This piece is a practice wafer for probers and dicing saws, and must cut and chip as production chips do. Take the centre of the back as datum, flat towards −Y.

- Cassette and aligner: 150 ± 0.2 mm round, one 57.5 mm flat, 0.675 ± 0.020 mm thick, coatings included.
- Grips: outer 0.5 mm of the front.
- Chuck: whole back, 0.7 bar, bow 0.04 mm at most.
- Saw: 0.03 mm blade, up to 0.05 mm off line, stepping 5.92 mm in X and 5.78 mm in Y, with one crossing at X −3.7, Y 0.2.
- Needles: level spots 0.15 mm across, on dies that test separately and lie 3 mm or more from the edge.

It sees 350 °C in vacuum, and 15 N at its centre while held by the rim. Our coats start at 5 µm, metal at 8 µm. Quantity: 20,000 a year.

To chip like a production die it has to be crystal silicon, sliced, edge-ground, lapped and polished. Both faces stay uncut for strength, and the back stays bare for the chuck.

The test pattern is film on the front: 5 µm of polyimide, 8 µm aluminium tracks, and a 20 µm polyimide cover open at the pads. Polyimide stands the bake and pulls little on the slice. Together the films add 25 µm, so the silicon is 0.6625 mm thick and the top lies at 0.6875 mm. Both are then 0.0125 mm from nominal, inside the cassette's limits.

Each whole die has its own insulator island, which keeps it separate and leaves bare lanes 0.15 mm wide. The blade needs 0.13 mm at its worst. Film stops 1.4 mm from the round edge and 1 mm from the flat, clear of the grips. A 0.3 mm round on both edges, flat included, guards against chipping.

The part in CadQuery (millimetres):

```python
"""Wafer."""

from math import atan2, degrees, hypot, sqrt
import cadquery as cq

INSULATOR = 0.005  # low-stress polyimide between the silicon and all metal
METAL = 0.008  # aluminium tracks and pads
COVER, COVER_FLANK = 0.02, 0.03  # the same polyimide, which buries the tracks, and its sloping edge
DIAMETER = 150
FLAT_LENGTH = 57.5
THICKNESS = 0.675  # midway between the bare silicon and the top of the films
EDGE_RADIUS = 0.3  # rounded against chipping
RADIUS = DIAMETER / 2
FLAT_DISTANCE = sqrt(RADIUS**2 - (FLAT_LENGTH / 2) ** 2)
SUBSTRATE = THICKNESS - (INSULATOR + COVER) / 2
BEAD_LINE, FLAT_BEAD_LINE = 1.4, 1  # the insulator
RIM, FLAT_RIM = 2.5, 1.5  # the cover
SEAL = 0.5  # band of cover over the track ends of the dies that the rim cuts off
PITCH_X, PITCH_Y = 5.92, 5.78
LANE = 0.15  # scribe lane of level, bare silicon
MAP_X, MAP_Y = -3.7, 0.2  # the lane crossing in the middle of the map
COLUMNS, ROWS = 24, 24
FIELD_COLUMNS, FIELD_ROWS = 3, 4
DIE_X, DIE_Y = PITCH_X - LANE, PITCH_Y - LANE
MAP_BARS = [(columns * PITCH_X + LANE, rows * PITCH_Y + LANE)  # the map is a cross, with a whole lane round it
            for columns, rows in ((COLUMNS, ROWS - 2 * FIELD_ROWS), (COLUMNS - 2 * FIELD_COLUMNS, ROWS))]
BORDER = 0.5  # width of the pad border
BORDER_X, BORDER_Y = 2.6, 2.5
BUS_Y = 0.65
SPUR_X, SPUR_END = 1.35, -1.8
ROM_LEFT, ROM_RIGHT, ROM_TOP = -1.9, -0.8, -0.5
SHEATH = 0.2
PAD, PAD_PITCH = SHEATH, 0.4  # a level square of open metal at each end of a track
TWIN = 0.05  # inside the border a track runs out and back under one strip of cover, so far from its middle
RUN = (BORDER - SHEATH) / 2
OUTER_X, OUTER_Y = BORDER_X + RUN, BORDER_Y + RUN
INNER_X, INNER_Y = BORDER_X - RUN, BORDER_Y - RUN
BUS_LOW, BUS_HIGH, BUS_END = BUS_Y - TWIN, BUS_Y + TWIN, 2 * TWIN - INNER_X
DECODER_END = BUS_HIGH + 2 * TWIN
TRACKS = [
    # Round the die's edge, where a saw crack breaks it
    [(ROM_RIGHT + PAD_PITCH, -OUTER_Y), (OUTER_X, -OUTER_Y), (OUTER_X, OUTER_Y),
     (-OUTER_X, OUTER_Y), (-OUTER_X, -OUTER_Y), (ROM_RIGHT, -OUTER_Y)],
    # Round the blocks
    [(ROM_RIGHT + PAD_PITCH, -INNER_Y), (INNER_X, -INNER_Y), (INNER_X, BUS_LOW),
     (SPUR_X + TWIN, BUS_LOW), (SPUR_X + TWIN, SPUR_END), (SPUR_X - TWIN, SPUR_END), (SPUR_X - TWIN, BUS_LOW),  # spur
     (BUS_END, BUS_LOW), (BUS_END, BUS_HIGH), (INNER_X, BUS_HIGH), (INNER_X, INNER_Y),  # bus
     (TWIN, INNER_Y), (TWIN, DECODER_END), (-TWIN, DECODER_END), (-TWIN, INNER_Y),  # between the two large arrays
     (-INNER_X, INNER_Y), (-INNER_X, -INNER_Y),
     (ROM_LEFT, -INNER_Y), (ROM_LEFT, ROM_TOP), (ROM_RIGHT, ROM_TOP), (ROM_RIGHT, -INNER_Y)],  # small array
]
PADS = [track[end] for track in TRACKS for end in (0, -1)]
FRONT = SUBSTRATE
WIRING = FRONT + INSULATOR
COVER_TAPER = degrees(atan2(COVER_FLANK, COVER))


def outline(rim, flat_rim, z=0):
    """The wafer's outline, set in by so much round the edge and along the flat."""
    radius = RADIUS - rim
    flat_y = flat_rim - FLAT_DISTANCE
    flat_x = sqrt(radius**2 - flat_y**2)
    return (
        cq.Workplane("XY", origin=(0, 0, z))
        .moveTo(-flat_x, flat_y)
        .lineTo(flat_x, flat_y)
        .threePointArc((0, radius), (-flat_x, flat_y))
        .close()
    )


def die_sites():
    """The middle of each die that is exposed and lies inside the seal, whole or in part."""
    sites = []
    for column in range(COLUMNS):
        for row in range(ROWS):
            x = MAP_X + (column - (COLUMNS - 1) / 2) * PITCH_X
            y = MAP_Y + (row - (ROWS - 1) / 2) * PITCH_Y
            exposed = FIELD_COLUMNS <= column < COLUMNS - FIELD_COLUMNS or FIELD_ROWS <= row < ROWS - FIELD_ROWS
            if exposed and hypot(abs(x) - BORDER_X, abs(y) - BORDER_Y) < RADIUS - RIM - SEAL:
                sites.append((x, y))
    return sites


def is_whole(x, y):
    inside_rim = hypot(abs(x) + DIE_X / 2, abs(y) + DIE_Y / 2) < RADIUS - RIM - SEAL
    return inside_rim and DIE_Y / 2 - y < FLAT_DISTANCE - FLAT_RIM - SEAL


def die_films(cover):
    """One die: its own island of insulator, the covered tracks and the open pads."""
    die = cq.Workplane("XY", origin=(0, 0, FRONT)).rect(DIE_X, DIE_Y).extrude(INSULATOR)
    for track in TRACKS:
        for (x0, y0), (x1, y1) in zip(track, track[1:]):
            strip = (
                cq.Workplane("XY", origin=((x0 + x1) / 2, (y0 + y1) / 2, WIRING))
                .rect(abs(x1 - x0) + SHEATH, abs(y1 - y0) + SHEATH)
                .extrude(cover, taper=COVER_TAPER)
            )
            die = die.union(strip)
    openings = cq.Workplane("XY", origin=(0, 0, WIRING + METAL)).pushPoints(PADS).rect(PAD, PAD).extrude(cover)
    return die.cut(openings)


def with_films(disc, cover=COVER):
    """A slice of the crystal with the films standing on its front."""
    inside_seal = outline(RIM + SEAL, FLAT_RIM + SEAL).extrude(2 * THICKNESS)

    bars = [cq.Workplane("XY", origin=(MAP_X, MAP_Y, 0)).rect(*bar).extrude(2 * THICKNESS) for bar in MAP_BARS]
    die_map = bars[0].union(bars[1]).intersect(inside_seal)

    margin = (
        outline(BEAD_LINE, FLAT_BEAD_LINE, FRONT)
        .extrude(INSULATOR)
        .union(outline(RIM, FLAT_RIM, WIRING).extrude(cover, taper=COVER_TAPER))
        .cut(die_map)
    )

    die = die_films(cover).val()
    dies = []
    for x, y in die_sites():
        placed = die.moved(cq.Location((x, y, 0)))
        dies.append(placed if is_whole(x, y) else placed.intersect(inside_seal.val()))
    return cq.Workplane(obj=disc.val().fuse(margin.val(), *dies, glue=True))


disc = outline(0, 0).extrude(SUBSTRATE).faces("|Z").edges().fillet(EDGE_RADIUS)

result = with_films(disc)
```
